- The fixed outer gear of a one-stage planetary reducer, 10:1, between a stepper motor and a work spindle.
- Mating gears: sun with 12 teeth; three planets with 48, module 0.7, 20°, profile shift -0.4, 34.44 mm over the tips, 10 mm wide, on a 21 mm radius.
- Play: 0.03 mm a mesh, half of it from this gear.
- Seat: an 88 mm bore in an aluminium block, ending at a shoulder that is open to 78 mm. A housing's spigot, also open to 78 mm, closes in from the front and leaves 10 mm between.
- A 4 mm pin parallel to the axis stands half in the bore's wall, its middle 44 mm from the axis; 9.5 mm of it lies beside the gear.
- Load: with 3.5 Nm on the sun, 278 N at each planet, 31.5 Nm in all, in both directions.
- Runs in grease, enclosed.
- 500 a year.

With the ring held, the ratio is 1 + ring / sun, so 10:1 on a 12-tooth sun needs 108 teeth. That also fits the planets: 12 + 2 x 48 = 108.

The teeth are shifted 0.28 mm inward to suit the planets' -0.4 shift. Tips lie on 73.85 mm and roots on 76.79 mm, which leaves 0.175 mm beyond the planets' tips. Each tooth space is cut for 0.015 mm of play.

I turn the blank from 42CrMo4 tube and broach the teeth, which run right through the 10 mm width. Then it is nitrided, which hardens the flanks at a low enough heat to keep a 5.6 mm wall round, and ground outside to 87.98 mm.

The housing clamps the ring by its end faces, but I don't rely on friction when the motor reverses. A half-round notch, 2 mm deep, takes the pin: 31.5 / 0.044 = 716 N, over 2 x 9.5 mm that is 38 MPa. Behind the notch 3.6 mm of wall remains.

The model, in CadQuery:

```python
"""Ring gear."""

from math import acos, cos, degrees, pi, radians, sin, tan
import cadquery as cq

SNUG = 0.02
PRESSURE_ANGLE = radians(20)
MODULE = 0.7
RING = 108
SHIFT = 0.4
BACKLASH = 0.015
GEAR_W = 10
RING_D, RING_PIN, RING_PIN_ANGLE = 88, 4, 25  # a pin keys the ring to the block
RING_TIP, RING_ROOT = (MODULE * (RING / 2 - SHIFT + k) for k in (-0.85, 1.25))


def polar(r, angle):
    return r * cos(radians(angle)), r * sin(radians(angle))


def flank(module, teeth, shift, thinner, low, high, angle=PRESSURE_ANGLE):
    """Points (radius, half the tooth's angle) up an external gear's involute flank; the ring's tooth spaces have the outline of such teeth."""
    base = module * teeth / 2 * cos(angle)
    at_base = (pi / 2 + 2 * shift * tan(angle) - thinner / module) / teeth + tan(angle) - angle
    radii = [max(low, base) + (high - max(low, base)) * (k / 4) ** 1.5 for k in range(5)]
    return [(r, degrees(at_base - tan(acos(base / r)) + acos(base / r))) for r in radii]


def toothed_bore(points, teeth):
    """The closed outline of an internal gear's bore, with a flank (radius, angle) on both sides of each tooth space."""
    pitch = 360 / teeth
    low, low_angle = points[0]
    high, high_angle = points[-1]
    outline = cq.Workplane("XY").moveTo(*polar(low, -low_angle))
    for k in range(teeth):
        turn = k * pitch
        outline = (
            outline
            .spline([polar(r, turn - v) for r, v in points[1:]], includeCurrent=True)
            .threePointArc(polar(high, turn), polar(high, turn + high_angle))
            .spline([polar(r, turn + v) for r, v in points[-2::-1]], includeCurrent=True)
            .threePointArc(polar(low, turn + pitch / 2), polar(low, turn + pitch - low_angle))
        )
    return outline.close()


RING_PIN_AT = polar(RING_D / 2, RING_PIN_ANGLE)
RING_FLANK = flank(MODULE, RING, -SHIFT, -BACKLASH, RING_TIP, RING_ROOT)

ring = (
    cq.Workplane("XY")
    .circle((RING_D - SNUG) / 2)
    .extrude(GEAR_W)
    .edges("%CIRCLE")
    .chamfer(0.5)
)
ring = ring.cut(toothed_bore(RING_FLANK, RING).extrude(GEAR_W))
ring = ring.cut(cq.Workplane("XY").moveTo(*RING_PIN_AT).circle(RING_PIN / 2).extrude(GEAR_W))

result = ring
```
